We need the bottom of a hand juice press, 30,000 a year. Take the middle of the rear wall's outer face as datum. Two 20 mm posts stand on this part, 74.5 mm either side and 139 mm forward, with M5 threads in their ends. The rear wall ends in a tab lying on it, 17 mm deep, with rivet holes at 0 and ±71 mm, 9 mm forward. A bowl with a 98 mm foot ring slides in from the front and stands about 74 mm forward. Stick-on feet 10 mm high go underneath, the front pair centred about 176 mm forward.

In pressing, each post pushes down with 145 N while the wall pulls up. That bends the part with about 11 N·m across the line of the posts. Juice and wash water will reach it. The press may be 200 mm wide at most.

The bowl needs a flat top, and the bending needs depth, so this is a shallow tray: 175 × 195 mm in 1 mm S355, with all four edges folded down to 8 mm. The folds make the section almost 20 times as stiff as the flat sheet. At 11 N·m their free edges reach about 285 MPa, against a yield of 355. That is enough, but not generous.

The edges stay shorter than the 10 mm feet, so the tray never touches the worktop. The corners close to a 0.3 mm seam without welding.

Two 5.5 mm holes take the post screws from below, and three 4.3 mm holes match the wall's tab; powder coat closes them to a 4 mm rivet's fit. One compound die pierces and blanks the sheet, a brake folds it, and the coat covers the cut edges against juice.

CAD program (FreeCAD, mm):

```python
"""Base. Origin: top face, middle of the rear edge."""

import math

import FreeCAD as App
import Part
from FreeCAD import Vector

BASE_T = 1
DECK_T = 1.5
BEND_R = 1.5  # inside radius of the bends
BASE_BEND, DECK_BEND = (BEND_R + t for t in (BASE_T, DECK_T))  # outside radii
SEAM, CORNER_R = 0.3, 1.5  # gap where two flanges meet; corners of flanges
TUBE_D = 20
RIVET_HOLE = 4.3
SCREW_HOLE = 5.5
WIDTH, BASE_L, BASE_H = 175, 195, 8
DECK_L = 152
POST_IN = DECK_BEND + TUBE_D / 2
POSTS = [(side * (WIDTH / 2 - POST_IN), POST_IN - DECK_L) for side in (1, -1)]
TAB_RIVET_Y = -9
TAB_RIVETS = [(x, TAB_RIVET_Y) for x in (71, 0, -71)]


def base_edge(length, short):
    """Flange of the base, facing +y; it runs on past its bend to close the corner."""
    root, end = length / 2 - BASE_BEND, length / 2 - short
    outline = Part.makePolygon([
        Vector(root, 0, -BASE_BEND),
        Vector(end, 0, -BASE_BEND - BEND_R),
        Vector(end, 0, -BASE_H),
        Vector(-end, 0, -BASE_H),
        Vector(-end, 0, -BASE_BEND - BEND_R),
        Vector(-root, 0, -BASE_BEND),
        Vector(root, 0, -BASE_BEND),
    ])
    wall = Part.Face(outline).extrude(Vector(0, -BASE_T, 0))
    corners = [
        e for e in wall.Edges
        if e.CenterOfMass.z < -BASE_H + 0.01 and abs(e.CenterOfMass.x) > end - 0.01
    ]
    wall = wall.makeFillet(CORNER_R, corners)

    outer_mid = -BASE_BEND + BASE_BEND * math.sqrt(0.5)
    inner_mid = -BASE_BEND + BEND_R * math.sqrt(0.5)
    outer_wall = Vector(-root, 0, -BASE_BEND)
    outer_top = Vector(-root, -BASE_BEND, 0)
    inner_top = Vector(-root, -BASE_BEND, -BASE_T)
    inner_wall = Vector(-root, -BASE_T, -BASE_BEND)
    profile = Part.Wire([
        Part.Arc(outer_wall, Vector(-root, outer_mid, outer_mid), outer_top).toShape(),
        Part.LineSegment(outer_top, inner_top).toShape(),
        Part.Arc(inner_top, Vector(-root, inner_mid, inner_mid), inner_wall).toShape(),
        Part.LineSegment(inner_wall, outer_wall).toShape(),
    ])
    bend = Part.Face(profile).extrude(Vector(2 * root, 0, 0))
    return wall.fuse(bend)


base_end = base_edge(WIDTH, SEAM)
base_side = base_edge(BASE_L, BASE_T + SEAM)

base = Part.makeBox(
    WIDTH - 2 * BASE_BEND,
    BASE_L - 2 * BASE_BEND,
    BASE_T,
    Vector(-WIDTH / 2 + BASE_BEND, -BASE_L + BASE_BEND, -BASE_T),
)
for points, diameter in ((POSTS, SCREW_HOLE), (TAB_RIVETS, RIVET_HOLE)):
    for x, y in points:
        base = base.cut(Part.makeCylinder(diameter / 2, BASE_T, Vector(x, y, -BASE_T)))

flanges = [
    base_end,
    base_end.rotated(Vector(0, 0, 0), Vector(0, 0, 1), 180).translated(Vector(0, -BASE_L, 0)),
]
for side in (1, -1):
    flanges.append(
        base_side.rotated(Vector(0, 0, 0), Vector(0, 0, 1), -90 * side)
        .translated(Vector(side * WIDTH / 2, -BASE_L / 2, 0))
    )

result = base.multiFuse(flanges).removeSplitter()
Part.show(result)
```
